A steel screw, 1/4-32 UNEF, turns in this nut and so lifts the electrode of a vacuum capacitor against a steady pull of up to 225 N, for a million sweeps under grease. With the flange's underside as datum, the nut screws into a sleeve of 20 mm outside diameter with an M12 × 1 thread, 18 mm deep, whose end lies 3 mm below. The depth is set once at assembly and must then stay locked against 0.3 Nm. The flange also stops the travel both ways: downwards on a ring of 20 to 26 mm diameter, upwards on three 3 mm pins on a 21 mm circle, where a stalled motor makes the screw pull with about 470 N. Ring and pins are 17 mm apart and the travel is 12 mm. The bore around the flange is 25 mm, and air has to pass. The yearly need is 1,000.

Bronze CuSn12 wears well against a greased steel screw, and both threads are cut in one chucking so that they share an axis.

The drive thread is 16 mm long, about 20 turns. At 225 N its flanks see about 1.5 MPa, and twice that in a stall; wear over a million sweeps is still to be tested. A 7 mm clearance bore relieves the last 6 mm.

The stops fix the flange's thickness: 17 − 12 = 5 mm. At 24 mm diameter it covers most of the ring and nearly all of each pin, and clears the bore by 0.5 mm all round.

Outside, 13 mm of M12 × 1 thread enters the sleeve, with a 10.4 mm neck above it as run-out. Two M3 holes through the flange take set screws that jack against the sleeve's end and lock the thread at any depth. Between them are two plain 2.5 mm holes for a pin spanner, which also let air through when the flange rests on the ring.

The model, in FreeCAD:

```python
"""Nut. The flange's underside is z = 0. Its plain holes take a pin spanner and let air through."""

import math

import FreeCAD as App
import Part
from FreeCAD import Vector

EDGE = 0.3  # edge break
M3 = 3
SLEEVE_THREAD = 12
FLANGE_D, FLANGE_T = 24, 5
NUT_L, NUT_NECK_D, NUT_NECK_L = 17, 10.4, 4  # under the flange
NUT_CLEAR_D, NUT_CLEAR_L = 7, 6  # counterbore under the drive thread
LOCK_CIRCLE, LOCKS, SPANNER_D = 16, 2, 2.5
SCREW_D = 6.35
THREAD_EDGE = 0.7


def half_section(*corners):
    """The outline of a round piece, from corners given as (diameter, z)."""
    points = [Vector(d / 2, 0, z) for d, z in corners]
    return Part.Face(Part.makePolygon(points + points[:1]))


def rims(piece, *corners):
    """The round edges of a piece at these (diameter, z)."""
    return [e for e in piece.Edges if isinstance(e.Curve, Part.Circle) for d, z in corners
            if abs(2 * e.Curve.Radius - d) < 1e-3 and abs(e.Curve.Center.z - z) < 1e-3]


def polar_holes(diameter, start=0):
    """Pins for the holes through the flange, on the lock circle from this angle."""
    pins = []
    for i in range(LOCKS):
        angle = math.radians(start + i * 360 / LOCKS)
        base = Vector(LOCK_CIRCLE / 2 * math.cos(angle), LOCK_CIRCLE / 2 * math.sin(angle), -1)
        pins.append(Part.makeCylinder(diameter / 2, FLANGE_T + 2, base))
    return pins


nut = half_section((SCREW_D, -NUT_L), (SLEEVE_THREAD, -NUT_L), (SLEEVE_THREAD, -NUT_NECK_L),
                   (NUT_NECK_D, -NUT_NECK_L), (NUT_NECK_D, 0), (FLANGE_D, 0), (FLANGE_D, FLANGE_T),
                   (SCREW_D, FLANGE_T)).revolve(Vector(0, 0, 0), Vector(0, 0, 1), 360)
nut = nut.cut(Part.makeCylinder(NUT_CLEAR_D / 2, NUT_CLEAR_L, Vector(0, 0, -NUT_L)))
nut = nut.makeChamfer(THREAD_EDGE, rims(nut, (SLEEVE_THREAD, -NUT_L)))
nut = nut.makeChamfer(EDGE, rims(nut, (FLANGE_D, FLANGE_T), (SCREW_D, FLANGE_T), (NUT_CLEAR_D, -NUT_L)))
for pin in polar_holes(M3) + polar_holes(SPANNER_D, 90):
    nut = nut.cut(pin)

result = nut
Part.show(result)
```
